We need 4,000 a year of a small support that carries one leg of an insulating cable comb off the 1.6 mm steel back of a busbar box. The comb's leg is 26 mm wide and lies flat on the part, square to the back, held by an M6 bolt 18.4 from the back's inner face and a flange nut 14.2 across. In a short circuit the comb pushes along the back with an estimated 1,600 N, all of which may reach one support, and pulls it off the back with about 270 N; a live bolt's end, 36.5 from the back and 27.5 from the comb's face on the nut's side, needs 19 of air, and the box hangs indoors against a wall.

The push runs along the back, so the bracket should meet it edge-on. A simple angle in 3 mm DC01 does that: laser cut, folded once, and welded to the back before painting, which leaves no holes in the box.

The leg is 30 wide and reaches 30 out. At its root 1,600 N × 18.4 makes 29 N·m, and the section of 3 × 30 has 450 mm³, so the stress is 65 MPa. Turned flat to the push, the same section would have a tenth of that modulus.

The foot is 20 high and lies on the nut's side. Its weld runs round the three free edges, so none of it lies under the comb. The 6.6 hole stands far enough out for the nut's flange to clear the inside of the bend by about 5. The leg's tip stays 25 from the live bolt. Corners are rounded 3.

The part in build123d (millimetres):

```python
"""Comb bracket. An angle whose foot is welded to the back wall at x = 0; a leg of the comb is bolted to its face z = 0."""

from build123d import *

SHEET = 1.6
PLATE = 3
COMB_BOLT_X = 20
COMB_BRACKET, COMB_BRACKET_FOOT, COMB_BRACKET_CORNER = 30, 20, 3
CLEARANCE = {6: 6.6, 8: 9, 10: 11, 12: 13}  # ISO 273
SCREW = 6


def folded(points, thickness):
    """Section of a sheet with square bends. One face runs through the points; the metal lies to its left."""
    line = [Vector(*p) for p in points]
    ways = [(b - a).normalized() for a, b in zip(line, line[1:])]
    left = [Vector(), *(Vector(-w.Y, w.X) * thickness for w in ways), Vector()]
    other = [p + a + b for p, a, b in zip(line, left, left[1:])]
    with BuildSketch(mode=Mode.PRIVATE) as section:
        Polygon(*line, *other[::-1], align=None)
        for near, far, a, b in zip(line[1:], other[1:], ways, ways[1:]):
            inner, outer = (far, near) if a.cross(b).Z > 0 else (near, far)
            fillet(section.vertices().sort_by_distance(inner)[0], thickness)
            fillet(section.vertices().sort_by_distance(outer)[0], 2 * thickness)
    return section.sketch


COMB_BRACKET_SECTION = [(0, COMB_BRACKET_FOOT), (0, 0), (COMB_BRACKET, 0)]

with BuildPart() as bracket:
    with BuildSketch(Plane.XZ):
        add(folded(COMB_BRACKET_SECTION, PLATE))
    extrude(amount=COMB_BRACKET / 2, both=True)
    fillet(bracket.edges().filter_by(Axis.Z).group_by(Axis.X)[-1], COMB_BRACKET_CORNER)
    fillet(bracket.edges().filter_by(Axis.X).group_by(Axis.Z)[-1], COMB_BRACKET_CORNER)
    with Locations((COMB_BOLT_X - SHEET, 0)):
        Hole(CLEARANCE[SCREW] / 2)

result = bracket.part
```
